Design the upper cover of a toy drone's rotor unit. It hides the motor and its wires and keeps the motor in its seat. Four go on each craft, 200,000 a year.

Positions are from the rotor axis, x outward along the arm, z up from the arm's seam.

- It stands on a round housing, 29.6 mm across, at z 5.5. The motor's seat, 10.8 mm across, bulges out of the housing to x -16.7 and ends at the same height.
- A bearing tower, about 8 mm thick, passes through it up to z 20.5.
- The motor is 8.5 mm across, with its axis at x -11.25 and its top at z 20.5. It gets warm.
- Two 0.8 mm wires leave the motor's top and go down into the arm near x -17. The arm's top is at z 5.9, with a slot 4.8 mm wide over them.
- The housing's deck, top at z 0.5, has 2 mm holes for screws from below at radius 11.9, ±118°.
- A bumper's tongue lies at x 11.9 with its top at z 5.5. A screw from below must clamp it against this part.
- The blades pass overhead, at z 24 at the lowest.

Height is scarce: the motor ends at z 20.5 and the blades pass at z 24. The hood over the motor therefore ends at 22.4 and the wire duct at 22.9, which leaves 1.1 mm under the blades. I mould it in ABS with 0.9 mm walls.

A low dome covers the housing. The hood, 10.5 mm across at its top, closely follows the motor, and two pads inside it stop 0.2 mm above the can, so the motor can't climb out of its seat. The duct is 2 mm wide inside, enough for both wires side by side. It ends at z 5.5, 0.4 mm down in the arm's slot, so the wires stay hidden. A web joins hood and tower ring and stiffens the tall hood. It is a rib, 0.9 mm wide at its top and 1.2 mm at its foot. A solid block 4.4 mm wide would be at least 2.6 mm thick from the hood's inside to the tower's hole. That is about three times the walls, so it would sink and cool slowly.

Two bosses reach down to the deck for the screws. A third ends at z 5.5 and presses on the bumper's tongue, so one screw holds the bumper and the cap's outer side. Vents lie in the shoulder, on the outer side and over the motor. All openings face up, so the mould needs no slide.

The part in build123d (millimetres):

```python
"""Motor cap."""

from functools import cache
from math import cos, radians, sin, tan
from build123d import *

THIN = 0.9
DRAFT = 0.7
PILOT = 1.4
BOSS = 3.4
LONG_SCREW_L = 7
POD_R = 14.8
POD_TOP = 5.5
DECK = 0.5
TOWER_R, TOWER_TOP = 4.15, 20.5
CAP_SHOULDER, CAP_FLAT, CAP_TOP, RING_R, RING_TOP = 8.8, 12.9, 11, 5.4, 12
HOOD_R, HOOD_TOP, DUCT_W, DUCT_END, DUCT_TOP = 5.45, 22.4, 4, -19.2, 22.9
CAP_SCREW_R = 11.9
CAP_SCREW_ANGLES = (-118, 118)
MOTOR_L = 20
MODULE = 0.3
PINION_TEETH = 10
GEAR_TEETH = 65
CENTRES = MODULE * (PINION_TEETH + GEAR_TEETH) / 2
GUARD_TONGUE_T = 2.4
UP = (Align.CENTER, Align.CENTER, Align.MIN)


def polar(r, angle):
    return r * cos(radians(angle)), r * sin(radians(angle))


CAP_SCREWS = [polar(CAP_SCREW_R, angle) for angle in CAP_SCREW_ANGLES]
GUARD_SCREW, GUARD_LOW, MOTOR_AT = [(CAP_SCREW_R, 0)], POD_TOP - GUARD_TONGUE_T, [(-CENTRES, 0)]


def post(points, d, root, tip, mode=Mode.ADD, draft=DRAFT):
    """Round bosses, or cored holes, of diameter d at the tip, with draft toward the root."""
    radii = (d / 2 + abs(tip - root) * tan(radians(draft)), d / 2)[:: 1 if tip > root else -1]
    with Locations(*[(x, y, min(root, tip)) for x, y in points]):
        if draft:
            Cone(*radii, abs(tip - root), align=UP, mode=mode)
        else:
            Cylinder(d / 2, abs(tip - root), align=UP, mode=mode)


def pilot(points, mouth, end):
    """Cored holes for the thread-forming screws, which narrow from the mouth."""
    post(points, PILOT, end, mouth, Mode.SUBTRACT, -0.55)


def rib(x, y, root, tip, mode=Mode.ADD, draft=DRAFT):
    """A rib, or a pocket, that spans x and y at its tip, with draft toward the root."""
    more = 2 * abs(tip - root) * tan(radians(draft))
    ends = [Pos(sum(x) / 2, sum(y) / 2, z) * Face.make_rect(abs(x[1] - x[0]) + m, abs(y[1] - y[0]) + m) for z, m in ((root, more), (tip, 0))]
    loft(ends, ruled=True, mode=mode)


@cache
def cap_skin(wall=0):
    """The motor cap's outside, or with a wall the room in it."""
    low, r = POD_TOP - wall, POD_R - 0.1 - wall
    with BuildPart() as part:
        with BuildSketch(Plane.XZ) as profile:
            Polygon((0, low), (r, low), (r - 0.1, CAP_SHOULDER - 0.4 * wall), (CAP_FLAT - 0.4 * wall, CAP_TOP - 0.3 - wall), (0, CAP_TOP + 0.2 - wall), align=None)
            fillet(profile.vertices().filter_by(lambda v: v.X > 1 and v.Y > POD_TOP + 1), 1.6 - wall)
        revolve(axis=Axis.Z)
        with BuildPart() as hood:
            post(MOTOR_AT, 2 * (HOOD_R - 0.18 - wall), low, HOOD_TOP - wall)
            fillet(hood.edges().sort_by(Axis.Z)[-1], 1.7 - wall)
        with BuildPart() as duct:
            rib((DUCT_END + 0.3 + wall, -CENTRES - 1.5 - wall), (-DUCT_W / 2 + wall + 0.1, DUCT_W / 2 - wall - 0.1), low, DUCT_TOP - wall, draft=1)
            fillet(duct.edges().group_by(Axis.Z)[-1].sort_by(Axis.X)[0], 2.6 - wall)
    return part.part


@cache
def make_motor_cap():
    with BuildPart() as part:
        add(cap_skin())
        post([(0, 0)], 2 * RING_R, CAP_TOP - 0.5, RING_TOP, draft=3)
        rib((-CENTRES, -TOWER_R + 1.5), (-THIN / 2, THIN / 2), CAP_TOP - 0.5, TOWER_TOP - 1.5, draft=1)
        add(cap_skin(THIN), mode=Mode.SUBTRACT)
        post([(0, 0)], 2 * TOWER_R, HOOD_TOP, CAP_TOP - 2, Mode.SUBTRACT)
        # Screw bosses, and pads that hold the motor down
        with BuildPart():
            post(CAP_SCREWS + GUARD_SCREW, BOSS + 0.5, CAP_TOP, POD_TOP)
            for side in (-1, 1):
                rib((-CENTRES - 0.5, -CENTRES + 0.5), (side * 2.8, side * HOOD_R), HOOD_TOP, DECK + MOTOR_L + 0.2)
            add(cap_skin(THIN / 2), mode=Mode.INTERSECT)
        post(CAP_SCREWS, BOSS, POD_TOP, DECK)
        pilot(CAP_SCREWS, DECK, CAP_SHOULDER)
        pilot(GUARD_SCREW, POD_TOP, GUARD_LOW - THIN + LONG_SCREW_L + 0.6)
        # Vents: two on the outer side, two arcs at the shoulder and two over the motor
        with BuildSketch(Plane.XY.offset(CAP_SHOULDER)):
            with PolarLocations(8.6, 2, -18, 72):
                SlotOverall(4.4, 1.4)
            for start in (32, -100):
                with BuildLine(mode=Mode.PRIVATE) as slot:
                    CenterArc((0, 0), 11.5, start, 68)
                SlotArc(slot.wire(), 1.3)
        extrude(amount=3, mode=Mode.SUBTRACT)
        with BuildSketch(Plane.XY.offset(HOOD_TOP - 1.5)):
            with Locations((-CENTRES + 1.9, 0)):
                with GridLocations(0, 3, 1, 2):
                    SlotOverall(2.4, 1.5)
        extrude(amount=2, mode=Mode.SUBTRACT)
    return part.part


result = make_motor_cap()
```
